An upright on the right of an engine's radiator must carry half of its 300 kg, filled, down to the frame. Heights count from the frame, and the other sizes from the middle of the core's depth and from its flat side face, in mm. The core has M8 threads on its middle at 265, 595, 935 and 1,265; the radiator is 148 deep at most and 1,495 high. The frame has M10 threads 25 outboard, 12 and 45 toward the fan. A fan shroud is bolted on with M8 at 215, 585 and 955, 68 outboard, on a plane 75 toward the fan, and a stay that steadies the top at 1,325 in the same line. One per set, 300 a year, in warm, damp air.

The load is small: 1.5 kN over a web of 150 × 3 mm is about 3 MPa. What the upright needs is stiffness and three faces to bolt to. A channel folded from 3 mm mild steel gives both.

Its web lies flat on the core and, at 150 mm, covers the radiator's depth. It has four 9 mm holes for the core's bolts. Two flanges, 90 mm wide, point outward. The one toward the fan takes the shroud and the stay through four 9 mm holes, 68 mm out.

At the bottom the web is folded outward into a foot, 90 mm wide, with two 11 mm holes for the frame's M10 bolts. The flanges stop short of the foot's bend, so the blank folds without tearing at the corners.

The upright runs to the radiator's full 1,495 mm. Two further 8 mm holes lie 15 mm from the web's middle. They serve the left upright, which is the same blank folded the other way and carries the clips of the radiator's overflow pipe; here they stay empty, and the core has no threads behind them. It is powder coated.

The model, in build123d:

```python
"""Radiator side right."""

from build123d import *

CLEAR = {4: 4.5, 5: 5.5, 6: 6.6, 8: 9, 10: 11, 12: 13.5, 16: 17.5}
CROSS_TOP = 685
BRACKET_T = 3
SHEET = 2
CORE_HALF = 450
CORE_Z0 = 850
CORE_H = 1200
CORE_BOLT_Z, SHROUD_BOLT_Z = (100, 430, 770, 1100), (50, 420, 790)
WATER_TANK_H = 130
OVERFLOW_CLIP_X = 15
OVERFLOW_CLIP_Z = (150, 950)
OVERFLOW_CLIP_HOLE = 8  # for the M6 bolts of the overflow pipe's clips on the left upright; empty on this one
SIDE_W, SIDE_FLANGE, SIDE_H = 150, 90, CORE_Z0 + CORE_H + WATER_TANK_H - CROSS_TOP
SIDE_FOOT_HOLES = ((-45, 25), (-12, 25))
BRACE_BOLT_Z = 1160
SHROUD_SCREW_Y = 518
ADD = Mode.ADD
CUT = Mode.SUBTRACT
ALONG = {"X": (1, 0, 0), "Y": (0, 1, 0), "Z": (0, 0, 1)}


def across(axis, at):
    return {"X": Plane.YZ.offset(at), "Y": Plane.XZ.offset(-at), "Z": Plane.XY.offset(at)}[axis]


def push(sketch, axis, start, end, mode=ADD):
    """Extrudes a section along an axis."""
    extrude(across(axis, min(start, end)) * sketch, amount=abs(end - start), dir=ALONG[axis], mode=mode)


def boss(axis, start, end, diameter, places=((0, 0),), bore=0, mode=ADD):
    with BuildSketch(mode=Mode.PRIVATE) as sketch:
        with Locations(*places):
            Circle(diameter / 2)
            if bore:
                Circle(bore / 2, mode=CUT)
    push(sketch.sketch, axis, start, end, mode)


def holes(axis, start, end, diameter, places=((0, 0),)):
    boss(axis, start, end, diameter, places, mode=CUT)


def fold(axis, start, end, points, t=SHEET, r=None):
    """Folded sheet: the points follow one face, the metal lies t to their left, and bends have the inside radius r."""
    r, face = r or t, [Vector(p) for p in points]
    ways = [(b - a).normalized() for a, b in zip(face, face[1:])]
    lefts = [Vector(-w.Y, w.X) for w in ways]
    back = [p + (m + n) * (t / (1 + m.dot(n))) for p, m, n in zip(face, [lefts[0], *lefts], [*lefts, lefts[-1]])]
    with BuildSketch(mode=Mode.PRIVATE) as section:
        Polygon(*[(p.X, p.Y) for p in face + back[::-1]], align=None)
        for k in range(1, len(face) - 1):
            outer, inner = (face[k], back[k]) if ways[k - 1].cross(ways[k]).Z > 0 else (back[k], face[k])
            fillet(section.vertices().sort_by_distance(inner)[0], r)
            fillet(section.vertices().sort_by_distance(outer)[0], r + t)
    push(section.sketch, axis, start, end)


half, low = SIDE_W / 2, CORE_Z0 - CROSS_TOP
with BuildPart() as side:
    fold("Z", 2 * BRACKET_T, SIDE_H, [(half, -SIDE_FLANGE), (half, 0), (-half, 0), (-half, -SIDE_FLANGE)], BRACKET_T)
    fold("X", 2 * BRACKET_T - half, half - 2 * BRACKET_T, [(-SIDE_FLANGE, 0), (0, 0), (0, low)], BRACKET_T)
    holes("Y", -BRACKET_T, 0, CLEAR[8], [(0, low + z) for z in CORE_BOLT_Z])
    holes("X", -half, BRACKET_T - half, CLEAR[8], [(CORE_HALF - SHROUD_SCREW_Y, low + z) for z in (*SHROUD_BOLT_Z, BRACE_BOLT_Z)])
    holes("Y", -BRACKET_T, 0, OVERFLOW_CLIP_HOLE, [(OVERFLOW_CLIP_X, low + z) for z in OVERFLOW_CLIP_Z])
    holes("Z", 0, BRACKET_T, CLEAR[10], [(u, -v) for u, v in SIDE_FOOT_HOLES])

result = side.part
```
